A wall-mounted control enclosure, built 3,000 times a year for oily, dusty workshops, needs the fixed half of its padlock fitting: an eye on the body that passes through a slotted hasp on the door and takes a 9.5 mm shackle. Heights run from the body's front flange, 2 mm mild steel, and distances outward from the door's skirt: the flange is flat from 11 mm inside the skirt to 38 mm outside it, the door's edge passes 5 mm above it, and the hasp lies at 7 to 9 mm with a 32 x 6.2 mm slot centred 17.4 mm out, its long side parallel to the skirt. The hasp's upright leaves the space beyond 2 mm clear for the shackle, the hinge axis is 366 mm behind the skirt and 5 mm up, and the gasket lifts the door 2 mm when its clamps are released, a force the padlock must not carry.

This is an L of 2.5 mm DC01, laser cut, bent once and tumbled. It is welded to the flange and powder coated with the body.

The upright is 26 mm wide and stands 17 mm from the skirt, slightly nearer the door than the slot's centre. Shut, it has about 2.2 mm of room on its outer face and 1.4 mm on its inner one. As the door opens, the slot moves some 0.7 mm toward the hinge by the time it reaches the top, 29 mm up, so it still clears.

The 13 mm shackle hole is centred 19 mm up. Its lower edge is 3.5 mm above the hasp, more than the gasket's 2 mm lift, so the padlock carries no sealing force. The top corners have 10 mm radii, and 3.5 mm of metal remains above the hole.

The foot points toward the door, where the hasp covers it, and its 2.5 mm thickness leaves 2.5 mm below the door's edge. Between upright and hasp there is only 13.75 mm for a 9.5 mm shackle, so threading it in must be tried with real padlocks.

CAD program (build123d, mm):

```python
"""Staple. z = 0 is the face of the body's flange; y = 0 is the middle of the upright, 17 mm outside the door's skirt, and +y points toward the door."""

from build123d import *

T = 2
HEAVY_T = 2.5  # thickness of the staple
BEND_R = 2
STAPLE_W, STAPLE_H, STAPLE_R, SHACKLE_HOLE, SHACKLE_Z = 26, 29, 10, 13, 19
STAPLE_FOOT = 18
STAPLE_LINE = [(0, STAPLE_H), (0, HEAVY_T / 2), (STAPLE_FOOT, HEAVY_T / 2)]


def bent(line, t=T, r=BEND_R):
    """Section of a sheet that is bent at the corners of its middle line."""
    with BuildSketch() as sheet:
        with BuildLine():
            FilletPolyline(*line, radius=r + t / 2)
        trace(line_width=t)
    return sheet.sketch


with BuildPart() as staple:
    with BuildSketch(Plane.YZ):
        add(bent(STAPLE_LINE, HEAVY_T))
    extrude(amount=STAPLE_W / 2, both=True)
    fillet(staple.edges().filter_by(Axis.Y).group_by(Axis.Z)[-1], STAPLE_R)
    with BuildSketch(Plane.XZ), Locations((0, SHACKLE_Z)):
        Circle(SHACKLE_HOLE / 2)
    extrude(amount=HEAVY_T, both=True, mode=Mode.SUBTRACT)

result = staple.part
```
